Three shafts of a drill's gearbox run in this part, which also closes the greased gear case. Measured from the spindle's axis (mm left, mm up), a 698 bearing at (0, 0) and a 626 at (16.68, -19.94) lie flush with the case's seat, and the motor's 608 at (0, -15) begins 16 mm behind it, with an 8 mm shaft passing through; the case has M4 threads at (±28, -3) and (±15, -43), 3 mm dowels at (-29.5, -20) and (0, -47), and room 34 mm to each side, 25 up and 53 down, less screw flutes of 7 mm radius at (±25.5, 17.5) and (±14, -56.5). A 3 mm felt ring seals the edge, a gear turns 1 mm ahead of the seat, and the 698 carries 766 N at peak (20 N m / 21.2 mm / cos 20° x 71 / 93); 2,000 a year.

The gears mesh only as well as this part spaces their bearings, 26 mm and 17.4 mm apart. I mill it from 6061 plate. Both gear pockets and the dowel holes are finished in one set-up, so they keep their places to each other and to the case. The motor's pocket opens to the rear and takes a second set-up, located on the dowel holes to hold the 17.4 mm.

The plate is 8 mm thick. The gear pockets are 6.2 mm deep for bearings 6 mm wide, which leaves the shafts 0.2 mm of end float. A step in each floor keeps it off the turning inner ring; 1.3 mm of metal remains there. The spindle's 766 N on 19 x 6 mm is 7 MPa.

The motor's bearing needs more depth, so it sits in a 28 mm boss on the rear, with 0.5 mm of float. An 8.5 mm hole lets its shaft through.

The front 3 mm of the edge is set back 1.6 mm to seat the felt. The outline is scooped out round the case's four flutes.

The model, in OpenSCAD:

```openscad
// Bearing plate. x runs forward along the spindle's axis, y to the left and z up;
// the case's seat is at x = -68.

$fn = 96;
eps = 0.01;

CASE_SCREWS = [[-63, 25.5, 17.5], [-63, -25.5, 17.5], [-74, 14, -56.5], [-74, -14, -56.5]];  // under the heads
MOTOR_Z = -15;
HEAD_BEARING_X = -84;
PLATE_X = [-76, -68];
PLATE_SCREWS = [[28, -3], [-28, -3], [15, -43], [-15, -43]];
PLATE_DOWELS = [[-29.5, -20], [0, -47]];
PLATE_DOWEL_D = 3;
PLATE_SIDE = [[12.5, -52, 35], [31.5, -40, 20], [34, -16.5, 65], [32, 5.5, 25], [23.5, 17.5, 10], [9, 24, 35]];  // y, z and radius of the plate's corners
FELT_T = 3;
FELT_REBATE = 1.6;
MODULE_1 = 0.6;
PINION_1 = 8;
WHEEL_1 = 50;
MODULE_2 = 0.8;
PINION_2 = 12;
WHEEL_2 = 53;
// outer diameter and width of the ball bearings
HEAD_BEARING = [22, 7];     // 608
SPINDLE_BEARING = [19, 6];  // 698, 2600 hours at 13 N m
COUNTER_BEARING = [19, 6];  // 626, 1600 hours at 13 N m
CENTRES_1 = MODULE_1 * (PINION_1 + WHEEL_1) / 2;
CENTRES_2 = MODULE_2 * (PINION_2 + WHEEL_2) / 2;
COUNTER_Z = (pow(CENTRES_2, 2) - pow(CENTRES_1, 2) + pow(MOTOR_Z, 2)) / (2 * MOTOR_Z);
COUNTER_Y = sqrt(pow(CENTRES_2, 2) - pow(COUNTER_Z, 2));
RING_SLIDE = 0.008;
GEAR_END_FLOAT = 0.2;      // under the loose bearings
ARMATURE_END_FLOAT = 0.5;  // in the bearing plate
LEAD_IN = 0.5;
RELIEF_DEPTH = 0.5;
PINION_HOLE_D = 8.5;
PLATE_SCREW_D = 4.5;
HEAD_BOSS_D = HEAD_BEARING[0] + 6;

rear = PLATE_X[0];
front = PLATE_X[1];

function unit(v) = v / norm(v);

// Points of the arc that rounds corner p = [u, v, radius] between its neighbours, counterclockwise.
function corner_arc(before, p, after, steps = 24) =
    let (spot = [p[0], p[1]],
         back = unit([before[0], before[1]] - spot),
         ahead = unit([after[0], after[1]] - spot),
         half = acos(back * ahead) / 2,
         centre = spot + unit(back + ahead) * p[2] / sin(half),
         first = atan2(-back[1], -back[0]) - 90)
    [for (i = [0:steps])
        let (a = first + (180 - 2 * half) * i / steps)
        centre + p[2] * [cos(a), sin(a)]];

// A face from corners [u, v, radius].
module outline(corners) {
    n = len(corners);
    polygon([for (k = [0:n - 1])
        each corner_arc(corners[(k + n - 1) % n], corners[k], corners[(k + 1) % n])]);
}

// The bearing plate's outline, moved outward by grow.
module plate_face(grow = 0) {
    y = CASE_SCREWS[0][1];
    z = CASE_SCREWS[0][2];
    r = 8 - grow;
    other_side = [for (k = [len(PLATE_SIDE) - 1:-1:0])
        [-PLATE_SIDE[k][0], PLATE_SIDE[k][1], PLATE_SIDE[k][2]]];
    difference() {
        offset(delta = grow) outline(concat(PLATE_SIDE, other_side));
        for (k = [2, 3])
            translate([CASE_SCREWS[k][1], CASE_SCREWS[k][2]]) circle(r);
        for (side = [-1, 1])
            translate([side * (y + r), z + r])
                offset(r = r) square(2 * r, center = true);
    }
}

// A ball bearing's pocket along +z, with its lead-in and
// the step under it that keeps its floor off the inner ring.
module pocket(bearing, end_float) {
    d = bearing[0] + RING_SLIDE;
    depth = bearing[1] + end_float;
    relief_d = round(d - 3);
    rotate_extrude()
        polygon([
            [0, -eps],
            [d / 2 + LEAD_IN + eps, -eps],
            [d / 2, LEAD_IN],
            [d / 2, depth],
            [relief_d / 2, depth],
            [relief_d / 2, depth + RELIEF_DEPTH],
            [0, depth + RELIEF_DEPTH]
        ]);
}

// Through holes at [y, z] from x = start to the front face.
module holes(places, d, start) {
    for (at = places)
        translate([at[0], at[1], start - eps])
            cylinder(d = d, h = front - start + 2 * eps);
}

// Drawn with y, z and x of the part as its axes.
module plate() {
    difference() {
        union() {
            translate([0, 0, rear])
                linear_extrude(front - rear - FELT_T) plate_face();
            translate([0, 0, front - FELT_T - eps])
                linear_extrude(FELT_T + eps) plate_face(-FELT_REBATE);
            translate([0, MOTOR_Z, HEAD_BEARING_X])
                cylinder(d = HEAD_BOSS_D, h = rear - HEAD_BEARING_X + eps);
        }
        translate([0, MOTOR_Z, HEAD_BEARING_X])
            pocket(HEAD_BEARING, ARMATURE_END_FLOAT);
        translate([0, 0, front])
            mirror([0, 0, 1]) pocket(SPINDLE_BEARING, GEAR_END_FLOAT);
        translate([COUNTER_Y, COUNTER_Z, front])
            mirror([0, 0, 1]) pocket(COUNTER_BEARING, GEAR_END_FLOAT);
        holes([[0, MOTOR_Z]], PINION_HOLE_D, HEAD_BEARING_X);
        holes(PLATE_SCREWS, PLATE_SCREW_D, rear);
        holes(PLATE_DOWELS, PLATE_DOWEL_D + 0.02, rear);
    }
}

rotate([90, 0, 90]) plate();
```
